A robot's controller board sits behind a window in the front panel, above the front axle. It needs a support that also helps the panel, because people strike the stop button in it. All sizes count from the board's centre.

- Board: 84 mm wide and 92 mm long, on four M3 standoffs in a 76 x 84 mm pattern. The standoffs press into 4.2 mm holes.
- The axle beam below has a flat top 55 mm wide, centred 12 mm behind the board's centre, with two M4 threads 50 mm apart.
- The front panel's inner face is 52 mm ahead. The stop button's axis is 11 mm below the beam's top and 22 mm to one side.
- Allow a blow of 150 N on the button.
- Volume: 50 a year.

The beam already offers a flat seat, so the support can be a plain plate with no bends. I laser it from 2 mm 5052 sheet, 88 mm wide, which leaves a 2 mm rim beside the board.

Its front edge runs out to 52 mm, where it meets the panel's inner face. A blow on the button pushes the panel against this edge, and the plate passes the force back to the beam. The rounded corners leave 80 mm of the edge straight, and over 80 x 2 mm, 150 N is under 1 MPa. The edge lies just above the button's axis, so it backs the panel close to the blow.

Two 4.5 mm holes, 12 mm behind the board's centre, take the screws into the beam. They lie under the board, so the shelf is screwed down before the board goes on its standoffs. The corners have a 4 mm radius, and tumbling removes the burrs.

The model, in FreeCAD:

```python
"""Controller shelf."""

import FreeCAD as App
import Part
from FreeCAD import Vector

SIDES = (1, -1)
CLEAR = {3: 3.4, 4: 4.5, 5: 5.5, 6: 6.6, 8: 9}
STANDOFF_HOLE = 4.2
HALF_BASE = 202
SHELF_SCREWS = 50
SHEET_T = 2
DECK_Y = 268
BOARD_MARGIN = 4
CONTROLLER, CONTROLLER_Y, SHELF_RIM = (84, 92), -214, 2


def corners(width, length):
    return [(i * width / 2, j * length / 2) for i in SIDES for j in SIDES]


def board_holes(size):
    return corners(size[0] - 2 * BOARD_MARGIN, size[1] - 2 * BOARD_MARGIN)


SHELF_HOLES = [(s * SHELF_SCREWS / 2, -HALF_BASE - CONTROLLER_Y) for s in SIDES]

front = SHEET_T - DECK_Y - CONTROLLER_Y  # this edge backs the front panel when the stop button is struck
width = CONTROLLER[0] + 2 * SHELF_RIM
shelf = Part.makeBox(width, CONTROLLER[1] / 2 + SHELF_RIM - front, SHEET_T, Vector(-width / 2, front, 0))
shelf = shelf.makeFillet(4, [e for e in shelf.Edges if e.BoundBox.ZLength > SHEET_T / 2])

holes = []
for d, places in ((STANDOFF_HOLE, board_holes(CONTROLLER)), (CLEAR[4], SHELF_HOLES)):
    for x, y in places:
        holes.append(Part.makeCylinder(d / 2, SHEET_T + 2, Vector(x, y, -1)))

result = shelf.cut(holes)
Part.show(result)
```
